A welded machine frame needs members that join its front and rear legs along each side, at top and bottom. The legs' facing sides are 1,127 mm apart and 60 mm wide. Measured from the front leg, three cross members rest on an upper rail at 178.5, 478.5 and 908.5 mm, each pressing down with up to 1.2 kN. A removable side panel lies against the outer face and is held by M5 screws at 63.5, 563.5 and 1,063.5 mm, at mid-height. The frame is coated after welding and stands in a workshop with solvent about. One pattern should serve both sides and both levels, 800 pieces a year.

This is a short beam with a flat face for a panel, so I saw it from 60 x 60 x 3 square tube in S235, 1,127 long. The tube is as wide as the legs that it meets.

With 1.2 kN at each of the three places, the largest moment is 565 N m, under the middle load. The section modulus is 11.7 cm³, which gives about 48 MPa.

A 3 mm wall would hold fewer than four turns of an M5 thread, too little for a panel that comes off for service. The outer face therefore has three 7.1 mm holes, lightly countersunk, for rivet nuts. They lie on the neutral axis and hardly weaken the beam. They are also symmetrical about the middle, so the same rail turned over fits the other side. Drilling waits until the frame is welded, in a jig, so that weld shrinkage does not shift them.

The model, in CadQuery:

```python
"""Side rail, along y about its middle: the front leg meets it at y = -563.5, and the panel lies on its +x face."""

import cadquery as cq

LEAD_IN = 0.5
SKIN = 1.5
RIVET_NUT_D = 7.1  # as set, for M5 threads in tube

DEPTH = 1250
BACK = DEPTH - SKIN
TUBE = 60
WALL = 3
TUBE_R = 6
LEG_Y = (SKIN + TUBE / 2, BACK - TUBE / 2)
SIDE_HOLES = (-500, 0, 500)

LENGTH = LEG_Y[1] - LEG_Y[0] - TUBE

bore = (
    cq.Workplane("XY")
    .box(TUBE - 2 * WALL, LENGTH, TUBE - 2 * WALL)
    .edges("|Y")
    .fillet(TUBE_R - WALL)
)

tube = cq.Workplane("XY").box(TUBE, LENGTH, TUBE).edges("|Y").fillet(TUBE_R).cut(bore)

# Lightly countersunk rivet nut holes, through the +x wall only
result = (
    tube.faces(">X")
    .workplane(origin=(0, 0, 0))
    .pushPoints([(y, 0) for y in SIDE_HOLES])
    .cskHole(RIVET_NUT_D, RIVET_NUT_D + 2 * LEAD_IN, 90, depth=WALL)
)
```
